Our power board is held to its neighbour by a magnetic joint at one end, where its connector stands on the baseplate's studs, and its other end, with the plug socket, needs a support. Zero is the joint's face, the middle of the board and its underside.

The board is 1.6 thick and 20 wide, and ends at x = 32.8. It may be drilled. On top, the socket covers y = ±4.5 from x = 19.4 onwards. Its solder tabs reach y = ±6.3 at x = 22.3 to 24.3 and 28.3 to 30.3.

A baseplate lies 5.1 below, with studs 4.8 across and 1.7 high at x = 18.4 and 26.4, in rows at y = −9.5, −1.5 and 6.5.

A finger slides the power switch along x with up to 5 N, at worst at y = 14, and this must not swing the joint open. The board gets warm from its regulator. The module still has to lift off by hand. One a year.

Holding the board up is easy; stopping the swing is the real job. The free space between two rows of studs is 3.2 mm. Two round feet of 2.9 stand in it at y = −5.5 and 2.5, with 0.15 to spare on each side. They simply lift out.

The sideways force there is at most about 5 × 14 / 26.4 = 2.7 N. If one foot takes it all at its tip, it bends with 2.7 × 3.7 / 2.4 = 4 MPa.

A bar, 3.2 wide and 1.4 thick, joins the feet and lies flat under the board, 2 mm above the studs. From it two 1.1 mm pegs pass up through the board at y = ±6.9, between the solder tabs. A hot iron spreads their ends into 2.2 mm heads, so no screw is needed near the socket.

PA12 bears the warmth and can be staked. It is printed lying down, with long pegs that supply the plastic for the heads.

The part in build123d (millimetres):

```python
"""Power stand. Carries the socket end of the power board, whose underside is z = 0; x = 0 is the middle of the stand, 26.4 from the joint's face. Its feet stand on the baseplate, where the studs keep the joint from swinging open."""

from build123d import *

PITCH = 8
PLATE_H = 3.2
STUD_H = 1.7
BASE_T = 1.5
LEAD_IN = 0.3
CASING_AXIS = 8.5
MOTOR_H = 10
PEG_D = 1.1
PEG_HEAD = (2.2, 0.5)  # staked with a hot iron on the far side of the board
BOARD_T = 1.6
STAND_AT = (26.4, 6.9)
STAND_W = 3.2
STAND_BAR = 1.4
STAND_FOOT_D = 2.9
CASING_Z = BASE_T + PLATE_H
DRIVE_Z = CASING_Z + CASING_AXIS
STUD_TOP = BASE_T + STUD_H
ROW_Y = 21.5
SEAT_Z = DRIVE_Z - MOTOR_H / 2  # top of the boards
STANDING = SEAT_Z - STUD_TOP  # the modules stand on the studs
STAND_FEET_Y = (2 * PITCH - ROW_Y, 3 * PITCH - ROW_Y)  # between the rows of studs
DOWN = (Align.CENTER, Align.CENTER, Align.MAX)


def peg(staked):
    """Through a board from z = 0 down; as printed it is longer by the plastic of its head."""
    head_d, head_h = PEG_HEAD
    with BuildPart() as part:
        if staked:
            Cylinder(PEG_D / 2, BOARD_T, align=DOWN)
            with Locations((0, 0, -BOARD_T)):
                Cylinder(head_d / 2, head_h, align=DOWN)
        else:
            Cylinder(PEG_D / 2, BOARD_T + 0.9 * head_h * (head_d / PEG_D) ** 2, align=DOWN)
        fillet(part.edges().sort_by(Axis.Z)[0], 0.35)
    return part.part


staked = True

with BuildPart() as stand:
    with BuildSketch():
        SlotCenterToCenter(2 * STAND_AT[1], STAND_W, rotation=90)
    extrude(amount=-STAND_BAR)
    with Locations(*[(0, y, -STAND_BAR) for y in STAND_FEET_Y]):
        Cylinder(STAND_FOOT_D / 2, STANDING + STUD_H - BOARD_T - STAND_BAR, align=DOWN)
    chamfer(stand.edges().group_by(Axis.Z)[0], LEAD_IN)
    with GridLocations(0, 2 * STAND_AT[1], 1, 2):
        add(peg(staked), rotation=(180, 0, 0))

result = stand.part
```
